- One brace on each side of a quadcopter ties two motor arms together and carries a propeller duct.
- Datum: middle of the machine, x outward, y rearward; z = 0 on the brace's top face, 4 mm above the ground.
- It bears under motor seats at (65, ±46.5), 15 mm across. Motor screws pass through: four M2 on a 9 mm circle, at 45° to the line from the middle, and a shaft end. Each arm steps down 1.5 mm at 7.9 mm inboard of the motor axis.
- One M2 screw per arm at (75.6, ±54.1).
- Duct posts stand on top at (77, 0) and (100.4, ±71.8), each with an M2 screw from below. Button heads are 3.5 mm across and 1.3 mm high.
- The outer posts end in cups, 7.1 mm wide inside, round the brace's tips. The cups touch the ground; brace and screws must not.
- Worst load: 10 N up on a cup.
- 800 a year; one shape should serve both sides.

With 4 mm down to the ground, I use 3.5 mm phenolic laminate, routed from sheet and relieved from below. That leaves 0.5 mm under the brace.

The long toes do the bending, so they keep the full depth. They taper from 9.5 mm wide under the motor to 6.5 mm at the tip. A 10 N push gives 305 N mm at the inner screw, 30.5 mm from the tip post. Counting only the toe's own taper, 4.8 mm of full-depth material remains beside the recess, and sees about 31 MPa.

The bar between the arms, 6.5 mm wide, and the pads under the motors are thinned to 2 mm to save weight. Recesses of 3.8 mm sink the screw heads in the toes, 0.2 mm inside the underside. A 60 mm radius blends each toe into its pad.

The outline is the same fore and aft, so the brace turned half round fits the other side.

The part in FreeCAD (millimetres):

```python
"""Brace. The left brace; turned half round it is the right one. The motor screws pass through its two pads.

Drawn with its underside on z = 0, so the top face, the brief's datum, lies at z = 3.5.
"""

from math import acos, atan2, cos, degrees, hypot, radians, sin, sqrt
import FreeCAD as App
import Part
from FreeCAD import Vector

ROTOR_X, ROTOR_Y = 65, 46.5
ARM_LENGTH = hypot(ROTOR_X, ROTOR_Y)
ARM_ANGLE = degrees(atan2(ROTOR_Y, ROTOR_X))
BRACE_T = 3.5
BAR_T = 2
M2_CLEAR = 2.2
RUN_OUT = 4  # the open relief runs half of this past the pads' inner edges
SEAT_D, SEAT_BLEND = 15, 4
HORN_AT = 13
MOTOR_CIRCLE, SHAFT_RELIEF = 9, 4.2  # 1404 motor face: 4 x M2 on a 9 mm bolt circle
BRACE_X, BRACE_W = 77, 6.5
POST_AT, TOE_ROOT_W, TOE_W = 43.5, 9.5, 6.5
KNEE_R, TOE_BLEND = 6, 60
KEEL_AT, HEAD_RECESS = 6.5, 3.8  # the toe has the sheet's full depth from here outward, with the screw heads sunk in it
QUARTERS = [(-1, -1), (1, -1), (-1, 1), (1, 1)]


def on_arm(along, across=0.0):
    """A place on the rear left arm, from the middle of the frame."""
    a = radians(ARM_ANGLE)
    return Vector(along * cos(a) - across * sin(a), along * sin(a) + across * cos(a), 0)


SEAT, HORN, TOE = [on_arm(ARM_LENGTH + along) for along in (0, HORN_AT, POST_AT)]
MOTOR_HOLES = [on_arm(ARM_LENGTH + a * MOTOR_CIRCLE / 8**0.5, b * MOTOR_CIRCLE / 8**0.5) for a, b in QUARTERS]


def direction(angle):
    """The unit vector at this angle, in degrees."""
    return Vector(cos(radians(angle)), sin(radians(angle)), 0)


def line(start, end):
    return Part.LineSegment(start, end).toShape()


def blend(centre, radius, start, end):
    """The shorter arc round centre from start to end."""
    middle = (start - centre) + (end - centre)
    middle.normalize()
    return Part.Arc(start, centre + middle * radius, end).toShape()


def brace_plan():
    """The outline of the half with y > 0, counterclockwise from the bar's inner edge."""
    inner, outer = BRACE_X - BRACE_W / 2, BRACE_X + BRACE_W / 2
    pad_y = ROTOR_Y - SEAT_D / 2
    seat_r, root_r, tip_r = SEAT_D / 2, TOE_ROOT_W / 2, TOE_W / 2

    # The taper from under the motor seat out to the corner post: two circles joined by their tangents
    slant = degrees(acos((root_r - tip_r) / POST_AT))
    right, left = direction(ARM_ANGLE - slant), direction(ARM_ANGLE + slant)
    toe_right, toe_left = TOE + right * tip_r, TOE + left * tip_r
    toe_end = TOE + direction(ARM_ANGLE) * tip_r

    # Knee between the bar and the toe
    knee_x = outer + KNEE_R
    knee_y = SEAT.y + (root_r + KNEE_R - right.x * (knee_x - SEAT.x)) / right.y
    knee = Vector(knee_x, knee_y, 0)
    knee_bar, knee_toe = Vector(outer, knee_y, 0), knee - right * KNEE_R

    # Blend between the toe and the motor seat
    run = sqrt((seat_r + TOE_BLEND) ** 2 - (root_r + TOE_BLEND) ** 2)
    hollow = SEAT + left * (root_r + TOE_BLEND) + direction(ARM_ANGLE + slant - 90) * run
    hollow_toe = hollow - left * TOE_BLEND
    hollow_seat = SEAT + (hollow - SEAT) * (seat_r / (seat_r + TOE_BLEND))

    # Blend between the motor seat and the bar
    corner = Vector(inner - SEAT_BLEND, pad_y - SEAT_BLEND, 0)
    corner_seat = Vector(inner - SEAT_BLEND, pad_y, 0)
    corner_bar = Vector(inner, pad_y - SEAT_BLEND, 0)

    seat_low = Vector(ROTOR_X, pad_y, 0)
    return Part.Face(Part.Wire([
        line(Vector(inner, 0, 0), Vector(outer, 0, 0)),
        line(Vector(outer, 0, 0), knee_bar),
        blend(knee, KNEE_R, knee_bar, knee_toe),
        line(knee_toe, toe_right),
        Part.Arc(toe_right, toe_end, toe_left).toShape(),
        line(toe_left, hollow_toe),
        blend(hollow, TOE_BLEND, hollow_toe, hollow_seat),
        Part.Arc(hollow_seat, SEAT - Vector(seat_r, 0, 0), seat_low).toShape(),
        line(seat_low, corner_seat),
        blend(corner, SEAT_BLEND, corner_seat, corner_bar),
        line(corner_bar, Vector(inner, 0, 0)),
    ]))


def brace_reliefs():
    """What is routed out of the underside. The bar and the pads are thin; the toes keep their depth."""
    depth = BRACE_T - BAR_T
    keel = [on_arm(ARM_LENGTH + KEEL_AT, across) for across in (-SEAT_D - BRACE_W, SEAT_D)]
    inside = ROTOR_X - SEAT_D / 2 - RUN_OUT / 2
    start = Vector(inside, 0, 0)
    outline = Part.makePolygon([start, Vector(keel[0].x, 0, 0), *keel, Vector(inside, keel[1].y, 0), start])
    bar = Part.Face(outline).extrude(Vector(0, 0, depth))
    heads = [Part.makeCylinder(HEAD_RECESS / 2, depth, place) for place in (HORN, TOE)]
    return [bar] + heads


def hole(place, d):
    return Part.makeCylinder(d / 2, BRACE_T + 2, place - Vector(0, 0, 1))


half = brace_plan().extrude(Vector(0, 0, BRACE_T))
for relief in brace_reliefs():
    half = half.cut(relief)
for places, d in ((MOTOR_HOLES + [HORN, TOE], M2_CLEAR), ([SEAT], SHAFT_RELIEF)):
    for place in places:
        half = half.cut(hole(place, d))

brace = half.fuse(half.mirror(Vector(0, 0, 0), Vector(0, 1, 0))).removeSplitter()
brace = brace.cut(hole(Vector(BRACE_X, 0, 0), M2_CLEAR))  # the middle duct post

result = brace
Part.show(result)
```
